- Locks a drone's folding leg. A thumb presses it to free the leg.
- Datum: the leg tube's axis; the button moves across it.
- Tube: 16 mm outside, 0.5 mm wall, with a 6.6 mm hole in the near wall and 3.1 mm in the far one.
- Cheek: a 1.5 mm plate, inner face 11 mm from the datum. Its round seats, 5.2 mm across, are dished to 8 mm outside, which leaves a 0.7 mm land at the inner face.
- Spring: 5.5 mm outside, 4.5 mm inside, resting on the far wall; about 4 N outward.
- Load: 282 N sideways from the land. It must not push the button back.
- The thumb reaches only to the bottom of the dish.
- Damp, gritty use; 4,000 a year.

The sideways load decides the nose. It is 5 mm in diameter and parallel through the full 1.5 mm of the cheek, so 282 N has no slope to push on. The bearing stress is 282 / (5 x 0.7) = 81 MPa.

A thumb at the bottom of the dish has moved the tip 1.8 mm. The parallel part is then 0.3 mm clear of the cheek, and a shallow 30° cone, 1 mm high, lets the turning leg push the rest out.

Behind the nose, a 6.5 mm body slides in the near wall, and its shoulder stops against the cheek. A 4 mm stem fits inside the spring. A 3 mm tail runs in the far wall, so the two walls guide the button 15.5 mm apart. The stem's end meets the far wall after 2.9 mm.

Bending peaks where stem meets body: 66 N x 13.75 mm on 4 mm gives about 145 MPa. That calls for 7075-T6, turned from bar and anodised.

The model, in build123d:

```python
"""Lock button. Its body stops against the cheek, and its stem, when pressed, against the tube's far wall."""

import math
from build123d import *

EDGE = 0.3  # edge break and lead-in of machined pieces
TUBE_D, TUBE_WALL = 16, 0.5  # arms and legs
FULL_SHEET = 1.5
GAP = 22  # between the plates, and between the leg cheeks
LOCK_TRAVEL = 2.9
BUTTON_D = 6.5
BUTTON_BODY = 5
BUTTON_STEM_D = 4
BUTTON_TAIL_D = 3
BUTTON_NOSE_D, BUTTON_NOSE, BUTTON_CONE, BUTTON_RAMP = 5, FULL_SHEET, 1, 30
SPRING_D = 5.5
SPRING_SEAT, BUTTON_STOP = (-math.sqrt((TUBE_D / 2 - TUBE_WALL) ** 2 - (d / 2) ** 2) for d in (SPRING_D, BUTTON_STEM_D))  # on the leg tube's far wall


def turned(profile):
    """A solid from its half section, as (radius, z)."""
    with BuildPart() as blank:
        with BuildSketch(Plane.XZ):
            Polygon(*profile, align=None)
        revolve(axis=Axis.Z)
    return blank.part


def button_outline():
    """From the tail to the nose, as (radius, z); the leg's axis crosses at z = 0."""
    tail, stem, body, nose = (d / 2 for d in (BUTTON_TAIL_D, BUTTON_STEM_D, BUTTON_D, BUTTON_NOSE_D))
    end, step, seat, shoulder = -TUBE_D / 2, BUTTON_STOP + LOCK_TRAVEL, GAP / 2 - BUTTON_BODY, GAP / 2
    tip = shoulder + BUTTON_NOSE + BUTTON_CONE
    return [(tail - EDGE / 2, end), (tail, end + EDGE / 2), (tail, step), (stem, step), (stem, seat), (body - EDGE, seat), (body, seat + EDGE),
            (body, shoulder), (nose, shoulder), (nose, tip - BUTTON_CONE), (nose - BUTTON_CONE / math.tan(math.radians(BUTTON_RAMP)), tip)]


outline = button_outline()

result = turned([(0, outline[0][1]), *outline, (0, outline[-1][1])])
```
